A 1 kW servo motor turns a robot's swing axis through a spur stage of module 2, and this part is the 21-tooth wheel on its shaft. Measured down from the motor's face, the shaft has its shoulder at 4 mm and its end at 45 mm; it is 19 mm across with a 6 mm key, and takes an M6 end screw with a 22 mm washer. The mating gear has 82 teeth and an 18 mm face, from 42 to 60 mm, at 103 mm centres. It runs in grease at up to 3,000 rpm with peaks of 9.5 N m in both directions, 300 pieces a year.

The gear lies mostly beyond the end of the shaft, so the pinion has to reach out past it. It is 58 mm long and bears on the shaft's shoulder. Its far end is bored out to 26 mm, which lets the washer and screw sit inside and clamp it from there.

The teeth are 22 mm wide and overlap the gear by 2 mm at each end, so small errors in height do not matter. Between their roots and the 26 mm bore 5.5 mm of steel remains. The hub is 36 mm across, just under the 37 mm root circle, so the hob runs out freely.

Peak tooth force is only 9.5 / 0.021 = 450 N. Wear over many reversals counts more than strength. Hence 16MnCr5: turned, broached, hobbed and case-hardened, with the bore ground afterwards to run true.

The model, in FreeCAD:

```python
"""Pinion. Its toothed far end lies on z = 0, and z runs up toward the motor, whose face is at z = 62."""

import math

import FreeCAD as App
import Part
from FreeCAD import Vector

LEAD = 0.5  # lead-in chamfer of turned pieces and seats
SHAFT = 19  # diameter of the motor's shaft
KEY = 6
MODULE = 2
PINION_TEETH = 21
BACKLASH = 0.08
KEY_DEPTH = 2.8  # DIN 6885 keyway in the hub

# steps (diameter, length) from z = 0 upward
OUTSIDE = [(MODULE * (PINION_TEETH + 2), 22), (36, 36)]
INSIDE = [(26, 16.5), (19, 41.5)]
LENGTH = sum(length for _, length in OUTSIDE)

Z = Vector(0, 0, 1)


def polar(r, angle):
    return Vector(r * math.cos(angle), r * math.sin(angle), 0)


def contour(steps, inside=False):
    """Points (diameter, z) along turned steps, with a lead-in on each edge that stands out."""
    points, z, way = [], 0, -1 if inside else 1
    for k, (d, length) in enumerate(steps):
        before, after = (steps[j][0] if 0 <= j < len(steps) else d - 9 * way for j in (k - 1, k + 1))
        points += [(d - 2 * LEAD * way, z), (d, z + LEAD)] if (d - before) * way > 0 else [(d, z)]
        z += length
        points += [(d, z - LEAD), (d - 2 * LEAD * way, z)] if (d - after) * way > 0 else [(d, z)]
    return points


def turned(outside, inside):
    points = [Vector(d / 2, 0, z) for d, z in contour(outside) + contour(inside, True)[::-1]]
    half_section = Part.Face(Part.makePolygon(points + points[:1]))
    return half_section.revolve(Vector(0, 0, 0), Z, 360)


def keyway():
    """The way for the key of the motor's shaft, toward +x."""
    return Part.makeBox(SHAFT / 2 + KEY_DEPTH, KEY, LENGTH, Vector(0, -KEY / 2, 0))


def tooth_gaps(teeth, width):
    """The gaps between involute teeth of 20 degrees; a tooth stands on +x."""
    pitch = MODULE * teeth / 2
    base, root, tip = pitch * math.cos(math.radians(20)), pitch - 1.25 * MODULE, pitch + 1.2 * MODULE

    def involute(r):
        angle = math.acos(min(base / r, 1))
        return math.tan(angle) - angle

    def flank(r, side):
        return polar(r, side * ((math.pi * MODULE / 2 + BACKLASH) / (2 * pitch) + involute(r) - involute(pitch)))

    def spline(side):
        curve = Part.BSplineCurve()
        curve.interpolate([flank(base + (tip - base) * k / 5, side) for k in range(6)])
        return curve.toShape()

    gap = Part.Wire([
        Part.Arc(flank(root, -1), Vector(root, 0, 0), flank(root, 1)).toShape(),
        Part.LineSegment(flank(root, 1), flank(base, 1)).toShape(),
        spline(1),
        Part.LineSegment(flank(tip, 1), flank(tip, -1)).toShape(),
        spline(-1),
        Part.LineSegment(flank(base, -1), flank(root, -1)).toShape(),
    ])
    room = Part.Face(gap).extrude(Vector(0, 0, width))
    return [room.rotated(Vector(0, 0, 0), Z, (k + 0.5) * 360 / teeth) for k in range(teeth)]


# Turned by half a tooth, the seam of the revolved faces lies in a gap and in the keyway
blank = turned(OUTSIDE, INSIDE).rotated(Vector(0, 0, 0), Z, 180 / PINION_TEETH)
pinion = blank.cut(tooth_gaps(PINION_TEETH, OUTSIDE[0][1]))
pinion = pinion.cut(keyway())

result = pinion
Part.show(result)
```
